- Carries one side of a sliding shelf in a warm cabinet (up to 70 °C) and is moved to other heights by hand, without tools.
- Hangs on two upright strips, 228 mm apart between centres. Each has a 2 mm web with slots 5.6 mm wide and 7.6 mm high, every 17.6 mm, and a hollow 7 mm deep behind the web.
- The shelf is 258 mm wide and 4 mm thick. The strips' faces at left and right are 266 mm apart.
- The rail's front end stops the shelf when it is pushed home: a lug on each side of the shelf's front edge, 3.5 mm wide, meets it 42 mm ahead of the front strip's centre.
- Room along the shelf's travel: 54 mm ahead of the front strip's centre, 47 mm behind the rear one's.
- Worst load, with the shelf half drawn and its load at the front edge: 30 N down, 32 mm ahead of the front strip's centre, and 15 N up midway between the strips.
- The shelf must be easy to start into the rail from either end.
- 4,800 a year.

The half-drawn shelf is the hard case, because it lifts the rail's rear fixing by (30 x 32 + 15 x 114)/228 = 11.7 N. A plain drop-in hook would jump out. Here each hook has a tongue that swings in first and rises 3 mm behind the web. Its neck, 7.2 mm high, then fills the 7.6 mm slot, so lift is stopped after 0.4 mm. Load on the shelf side keeps the rail swung down.

The rail is 312 mm long, 10 mm high and 9 mm deep. Its groove is 4.8 mm wide for the 4 mm shelf and leaves a 3 mm back. The shelf has 1 mm of side play and rests 5 mm deep on each rail. Over the last 10 mm at both ends the groove flares to 7.6 mm as a lead-in.

PA6-GF30 is stiff enough for the thin hooks at 70 °C. The tongues stand above the rail's top edge, so steel from the groove side reaches behind them and the mould needs no slides.

The part in build123d (millimetres):

```python
"""Rail. Each hook swings in tongue first. Its neck then fills the slot, so a drawn shelf can't lift the rail, and load keeps it swung down.
Drawn lying on its back: y is up in the cabinet, z points to the shelf, and z = 0 is the strips' face."""

from build123d import *

DRAFT = 0.6
UPRIGHT_T = 2
RAIL_L = 312
RAIL_H = 10
RAIL_D = 9
RAIL_WEB = 3
RAIL_GROOVE = 4.8
RAIL_FLARE, RAIL_FLARE_L = 1.4, 10  # lead-in
HOOK_SPAN, HOOK_W, HOOK_T, HOOK_GAP = 228, 5, 2.2, UPRIGHT_T + 0.2
HOOK_NECK = 7.2
HOOK_RISE = 3
HOOK_SEAT = 1.5
SIDES = (-1, 1)


def hook_throats():
    """Room for the upright's web over each hook's neck"""
    with BuildPart() as throats:
        with BuildSketch(Plane.XZ.offset(-RAIL_H / 2)):
            with Locations([(s * HOOK_SPAN / 2, -HOOK_GAP) for s in SIDES]):
                Trapezoid(HOOK_W + 2, HOOK_GAP, 95, align=(Align.CENTER, Align.MIN))
        extrude(amount=-HOOK_RISE - 1)
    return throats.part


with BuildPart() as rail:
    with BuildSketch():
        Rectangle(RAIL_L, RAIL_H)
    extrude(amount=RAIL_D, taper=DRAFT)
    with BuildSketch(Plane.XY.offset(RAIL_WEB)):
        half, mouth = RAIL_GROOVE / 2, RAIL_GROOVE / 2 + RAIL_FLARE
        Polygon((0, 0), (RAIL_L / 2, 0), (RAIL_L / 2, mouth), (RAIL_L / 2 - RAIL_FLARE_L, half), (0, half), align=None)
        mirror(about=Plane.XZ)
        mirror(about=Plane.YZ)
    extrude(amount=RAIL_D, taper=-DRAFT, mode=Mode.SUBTRACT)
    with BuildSketch():
        with Locations([(s * HOOK_SPAN / 2, RAIL_H / 2 - HOOK_NECK) for s in SIDES]):
            Rectangle(HOOK_W, HOOK_NECK + HOOK_RISE, align=(Align.CENTER, Align.MIN))
    extrude(amount=-HOOK_GAP - HOOK_T, taper=DRAFT)
    chamfer(rail.edges().group_by(Axis.Z)[0].group_by(Axis.Y)[0], HOOK_GAP + HOOK_T - HOOK_SEAT)
    add(hook_throats(), mode=Mode.SUBTRACT)

result = rail.part
```
